A desk cube of about 0.7 kg stands on four of these, and draws its cooling air through the gap they make. They also hide its assembly screws. That makes 12,000 a year.

From the underside of the base, on the screw's axis:
- The base must stand 3 mm above the table.
- The well is 6.2 mm across at its mouth, 6.1 mm at its floor and 3 mm deep. A screw head 1.65 mm high fills its bottom.
- Load: a hand presses the cube with 200 N, so about 52 N for each foot with the cube's own weight.
- It must not slip on or mark a table, and a dealer must be able to pull it out to reach the screw.

Grip, no marks and removal by hand all point to rubber. EPDM is compression moulded here, parted at the shoulder.

Below the base the foot is 3 mm high and tapers from 9 mm to 8.2 mm, with a 0.8 mm radius round the sole. About 6.8 mm of it stands flat, so 52 N gives 52 / 36 = 1.4 N/mm².

The load enters through the shoulder, the ring between the 6.2 mm well and the 9 mm edge. The stem therefore carries nothing and only centres the foot. It is 6 mm across and 1.1 mm long, which leaves 0.25 mm above the screw head. A stem over 1.35 mm long would touch the head and lift the shoulder off its seat.

A small chamfer leads the stem in. Adhesive on the shoulder holds the foot and lets go when it is pulled.

CAD program (FreeCAD, mm):

```python
"""Foot. The shoulder that bears on the base lies at z = 0."""

import FreeCAD as App
import Part
from FreeCAD import Vector

GAP = 3
WELL_D = 6.2
FOOT_D = 9
FOOT_STEM = 1.1

foot = Part.makeCone(FOOT_D / 2 - 0.4, FOOT_D / 2, GAP, Vector(0, 0, -GAP))
foot = foot.makeFillet(0.8, [e for e in foot.Edges if abs(e.CenterOfMass.z + GAP) < 0.001])

stem = Part.makeCylinder(WELL_D / 2 - 0.1, FOOT_STEM)
stem = stem.makeChamfer(0.3, [e for e in stem.Edges if abs(e.CenterOfMass.z - FOOT_STEM) < 0.001])

result = foot.fuse(stem).removeSplitter()
Part.show(result)
```
